- Removable cover over the top of a hexacopter body, against dust and knocks.
- Datum: upper face of the top plate at the rotor circle's centre; x left, y rear, z up, mm.
- The top plate, 1 mm thick, runs from y = −146 to 157.5 and reaches up to 88 mm to each side. The bottom plate lies 28 mm below it.
- It is held at (±64, −46) by two posts with 3.5 mm balls, tops at z = 16.5. Their 2.5 mm necks run from z = 9.7 to 13.5. Grommets for a 4 mm hole and soft stick-on pads, 10 mm thick, are available.
- Arm tubes, 27 mm across with axes at z = −15, leave the body from (±17, −113), heading 46° forward of sideways, and from (±46, −86), heading 21° rearward. Two more run back below the plate.
- It clears a 50 × 50 mm controller at the datum, 12 mm tall.
- No rattle in flight; on and off by hand.
- Sunlight, 0 to 40 °C.
- 2,000 a year.

For a shell 341 mm long at 2,000 a year, a vacuum-forming tool costs far less than an injection mould. ASA stands up to sunlight. The skin is under 1 mm thick, and the sides lean 5° so that it lifts off the tool.

A hump over the controller rises to about 26 mm above the plate at the datum. The nose reaches down past the top plate and covers most of the opening at the front.

Arches of 16 mm radius let the tubes out. The front pair touches the tops of its tubes, while the middle pair clears by 2.5 mm. With foam pads under the tail pressing on the plate, the canopy rests on the front tubes and cannot rattle.

Behind the middle arms the edge is trimmed at z = −0.5, 1 mm above the rear tubes. Two 4.2 mm holes over the posts take the grommets, with 0.2 mm spare for the rubber to give as the ball passes.

CAD program (CadQuery, mm):

```python
"""Canopy. Here z = 0 is the floor, 142.5 mm below the brief's datum; x and y are the same."""

import math
import cadquery as cq

DIAGONAL = 550
LEG_H = 112  # floor to bottom plate
TOP_T = 1
BOTTOM_T = 1.5
TUBE_D = 27  # stock carbon tube 27 x 25
FLANGE_T = 0.5  # bush flange between tube and plate
GAP = TUBE_D + 2 * FLANGE_T
DECK_Z = LEG_H + BOTTOM_T  # upper face of the bottom plate
ARM_Z = DECK_Z + GAP / 2
ROOF_Z = DECK_Z + GAP  # underside of the top plate
TOP_Z = ROOF_Z + TOP_T
PIVOTS = {"front": (17, -113), "middle": (46, -86), "rear": (64, -46)}
ROTOR_BEARINGS = {"front": -60, "middle": 0, "rear": 60}
LOCK_PITCH = 33  # pivot to lock screw
SIDES = {"left": 1, "right": -1}
CANOPY_T = 0.65
CANOPY_Z = 118  # lower edge of the nose
CANOPY_ROWS = [(-180, 7, 119.3, 120.3, 2.5, 120.5), (-177, 18.5, 125, 131, 6, 131.3), (-169.5, 33, 133, 143, 11, 143.7), (-152, 52, 141, 154, 20, 156),
               (-131, 68, 145, 156, 33, 164), (-108, 81, 147.5, 155, 45, 169), (-84, 91, 149.5, 154.5, 50, 171.5), (-50, 93, 149.5, 155, 50, 172),
               (-20, 92, 149.5, 155, 46, 170.5), (8, 89.5, 149.5, 154.5, 36, 167.5), (24, 75, 149.5, 154, 28, 165.5), (42, 55, 149.5, 153.5, 23, 163.5),
               (65, 50, 149, 152.5, 21, 162), (92, 46.5, 148.5, 151.5, 20, 161), (120, 43.5, 148.5, 151, 17, 158.5), (141, 35.5, 148, 150.5, 11, 153),
               (154, 23, 147, 149, 8, 149.3), (160, 11, 143, 144.5, 4, 144.7), (162, 5, 119.5, 120.3, 2, 120.5)]
CANOPY_DRAFT = 5
NOTCH_R = 16  # arches over the front and middle tubes
NOTCH_DROP = {"front": NOTCH_R - TUBE_D / 2, "middle": 0}  # below the tube's axis: the front arches sit on their tubes
CANOPY_EDGE_Z = 142  # behind the middle arms the edge stays above the tubes
GROMMET_WAIST_D = 4
GROMMET_HOLE_D = GROMMET_WAIST_D + 0.2  # gives the rubber room as the ball passes


def polar(radius, angle, start=(0, 0)):
    return (start[0] + radius * math.cos(math.radians(angle)), start[1] + radius * math.sin(math.radians(angle)))


def both_sides(points):
    return [*points, *((-x, *rest) for x, *rest in reversed(points) if x)]


def heading(kind, side=1):
    (x0, y0), (x1, y1) = PIVOTS[kind], polar(DIAGONAL / 2, ROTOR_BEARINGS[kind])
    return math.degrees(math.atan2(y1 - y0, side * (x1 - x0)))


def arm_place(kind, side=1):
    """On the tube's axis at the pivot, x along the arm."""
    return cq.Location((side * PIVOTS[kind][0], PIVOTS[kind][1], ARM_Z), (0, 0, 1), heading(kind, side))


def faired(rows, count):
    """Rows at even steps on a smooth curve through the given ones, for a loft without bulges."""
    steps = [math.dist(a, b) for a, b in zip(rows, rows[1:])]
    rates = [[(v - u) / h for u, v in zip(a, b)] for a, b, h in zip(rows, rows[1:], steps)]
    slopes = [rates[0], *([(p + q) / 2 for p, q in zip(a, b)] for a, b in zip(rates, rates[1:])), rates[-1]]
    result = []
    for i in range(count):
        s, k = i * sum(steps) / (count - 1), 0
        while k < len(steps) - 1 and s > steps[k]:
            s, k = s - steps[k], k + 1
        t, h = s / steps[k], steps[k]
        result.append([(1 - t) ** 2 * ((1 + 2 * t) * a + t * h * p) + t * t * ((3 - 2 * t) * b + (t - 1) * h * q)
                       for a, b, p, q in zip(rows[k], rows[k + 1], slopes[k], slopes[k + 1])])
    return result


def pole_spline(poles):
    """Cubic B-spline with even knots, clamped at its ends, drawn through its points at the knots."""
    p = [cq.Vector(*pole) for pole in poles]
    points = [p[0], (p[1] * 3 + p[2] * 7 + p[3] * 2) * (1 / 12),
              *((a + b * 4 + c) * (1 / 6) for a, b, c in zip(p[2:], p[3:], p[4:-2])),
              (p[-2] * 3 + p[-3] * 7 + p[-4] * 2) * (1 / 12), p[-1]]
    tangents = [(p[1] - p[0]) * 3, (p[-1] - p[-2]) * 3]
    return cq.Edge.makeSpline(points, tangents=tangents, parameters=[float(i) for i in range(len(points))], scale=False)


def canopy_body(wall=0):
    """The canopy as a solid that reaches below its edge; with a wall, the room inside."""
    rows, sections = faired(CANOPY_ROWS, 60), []
    for k, (y, w, shoulder, deck, hump, crown) in enumerate(rows):
        a, b = rows[max(k - 1, 0)], rows[min(k + 1, len(rows) - 1)]
        turn = math.atan2(b[1] - a[1], b[0] - a[0])
        y, w, hump = y + wall * math.sin(turn), w - wall * math.cos(turn), hump - wall / 2
        shoulder, deck, crown, base = shoulder - wall, deck - wall, crown - wall, CANOPY_Z - 4 - wall
        round_off, foot, lean = min(7, w / 5, (shoulder - base) / 3), min(7, (w - hump) / 4), math.tan(math.radians(CANOPY_DRAFT))
        half = [(w + (shoulder - base) * lean, base), (w + (shoulder - base) * lean / 2, (shoulder + base) / 2), (w + round_off * lean, shoulder - round_off), (w, shoulder),
                (w - round_off, shoulder + (deck - shoulder) / 3), (hump + 2 * foot, deck), (hump + foot * 0.7, deck), (hump, deck + (crown - deck) * 0.45),
                (hump * 0.8, deck + (crown - deck) * 0.78), (hump * 0.4, crown), (0, crown)]
        arch = pole_spline([(x, y, z) for x, z in both_sides(half)])
        sections.append(cq.Wire.assembleEdges([arch, cq.Edge.makeLine(arch.endPoint(), arch.startPoint())]))
    return cq.Solid.makeLoft(sections)


skin, room = canopy_body(), canopy_body(CANOPY_T)
below = cq.Workplane("XY", origin=(0, 0, CANOPY_Z)).rect(DIAGONAL, DIAGONAL).extrude(-2 * GAP)
canopy = cq.Workplane(obj=skin).cut(below).cut(room)

for side in SIDES.values():
    for kind, drop in NOTCH_DROP.items():
        notch = (
            cq.Workplane("YZ")
            .center(0, -NOTCH_R - drop)
            .slot2D(4 * NOTCH_R, 2 * NOTCH_R, 90)
            .extrude(3 * LOCK_PITCH)
        )
        canopy = canopy.cut(notch.val().moved(arm_place(kind, side)))

far = polar(3 * LOCK_PITCH, heading("middle"), PIVOTS["middle"])
canopy = canopy.cut(
    cq.Workplane("XY", origin=(0, 0, CANOPY_EDGE_Z))
    .polyline(both_sides([PIVOTS["middle"], far, (far[0], DIAGONAL / 2)]))
    .close()
    .extrude(-2 * GAP)
)
canopy = canopy.cut(
    cq.Workplane("XY", origin=(0, 0, TOP_Z))
    .pushPoints(both_sides([PIVOTS["rear"]]))
    .circle(GROMMET_HOLE_D / 2)
    .extrude(GAP)
)

result = canopy
```
